This spring presses on the front of the wearer's left thigh and carries the force back to an exoskeleton's hip joint. Datum: the hip pivot, in the mid-plane of the joint's tail.

- Joint: the tail, 16 × 14 mm, points 50 degrees behind straight down and ends 68 mm from the pivot. It is bored 7.15 mm, 29 mm deep, with an M3 cross screw 46 mm from the pivot. Retaining compound fills the play and keeps the rod from fretting at the mouth.
- Thigh: 155 mm across, centred 82 mm forward, 66 inward and 273 below. The inner side must stay open.
- A corrugated sleeve, 28.5 mm outside and 23 mm bore, covers the spring; it must not bend tighter than 35 mm radius.
- The free end carries a sensor housing, held by a 2.9 mm screw 10 mm from the tip.
- Force: the thigh's front pushes forward with 57 N at a point 173 mm forward, 68 inward and 265 below; 83 N at worst. 220,000 lifts.
- Make 40 a year.

The path has to go behind the thigh, round its outside and across the front, which means bends in several planes. Round rod bends equally well in all of them.

At the socket's mouth the arm to the thigh force is 231 mm. The worst 83 N gives 19.2 N m, or 570 MPa in a 7 mm rod. A 6 mm rod would see 900 MPa, above the 860 MPa that polished, peened spring steel should last at.

The last bend has 92 mm radius. Less half the sleeve's 28.5 mm, that leaves 155 mm for the thigh. The tighter bends are 35 and 40 mm, within what the sleeve allows.

Both cross holes are 3.2 mm and lie near the rod's ends, one deep in the socket and one beyond the thigh contact, where there is little or no moment. The rod is bent and drilled annealed, then polished, hardened, tempered, peened and coated with black zinc flake. Chamfered ends enter the socket easily.

CAD program (build123d, mm):

```python
"""Thigh spring left.

The origin is the rod's end in the socket, 40 mm from the hip pivot. z runs along the tail, away from the pivot; x points away from the body, y forward and down.
"""

from functools import cache
from math import degrees, radians
from build123d import *

BOW_D = 7
CROSS_HOLE = 3.2
THIGH_BENDS = [(34, -115, 58, 35), (13, -32, 40, 200), (23.5, -89, 75, 40), (50, -175, 119, 92)]  # the last takes a thigh 155 across
THIGH_TIP = 40
THIGH_LEAD_SIDES = (90, 150)
TAIL_SCREW = 6
BOW_SCREW = 10
LEAD_IN = 0.3  # the chamfer of the rod's ends


class Route:
    """The centre line of bent stock. It starts at the origin along z; side 0 bends toward x, side 90 toward y."""

    def __init__(self, bends, last):
        self.bends, self.last, self.legs, self.length = bends, last, [], 0
        frame = Location()
        for feed, side, angle, radius in [*bends, (last, 0, 0, 0)]:
            for length, r in ((feed, 0), (radians(angle) * radius, radius)):
                if length:
                    self.legs.append((self.length, length, frame, side, r))
                    frame, self.length = self.step(frame, length, side, r), self.length + length

    @staticmethod
    def step(frame, length, side, radius):
        if not radius:
            return frame * Pos(0, 0, length)
        return frame * Rot(Z=side) * Pos(radius, 0, 0) * Rot(Y=degrees(length / radius)) * Pos(-radius, 0, 0) * Rot(Z=-side)

    def at(self, s):
        start, _, frame, side, radius = [leg for leg in self.legs if leg[0] <= max(s, 0)][-1]
        return self.step(frame, s - start, side, radius)

    def wire(self, start, end):
        edges = []
        for s, length, _, _, radius in self.legs:
            a, b = max(s, start), min(s + length, end)
            if b - a > 1e-6:
                p, m, q = (self.at(t).position for t in (a, (a + b) / 2, b))
                edges.append(Edge.make_three_point_arc(p, m, q) if radius else Edge.make_line(p, q))
        return Wire(edges)

    def bend_axis(self, leg):
        _, _, frame, side, radius = leg
        centre = Plane(frame * Rot(Z=side) * Pos(radius, 0, 0))
        return Axis(centre.origin, centre.y_dir)


def frame(origin, z_dir, x_dir):
    return Plane(origin, x_dir=x_dir, z_dir=z_dir).location


THIGH = Route(THIGH_BENDS, THIGH_TIP)


def round_sweep(route, d, start, end):
    with BuildPart() as body:
        with BuildSketch(Plane(route.at(start))):
            Circle(d / 2)
        sweep(path=route.wire(start, end))
    return body.part


@cache
def make_thigh_spring_right():
    """Round from end to end; the cross holes lie where it carries little or no moment."""
    with BuildPart() as rod:
        add(round_sweep(THIGH, BOW_D, 0, THIGH.length))
        chamfer(rod.faces().filter_by(GeomType.PLANE).edges(), LEAD_IN)
        with Locations(THIGH.at(TAIL_SCREW), THIGH.at(THIGH.length - BOW_SCREW) * Rot(Z=THIGH_LEAD_SIDES[1])):
            Cylinder(CROSS_HOLE / 2, 2 * BOW_D, rotation=(0, 90, 0), mode=Mode.SUBTRACT)
    return rod.part


part = make_thigh_spring_right()

result = mirror(part, about=Plane.XZ)
```
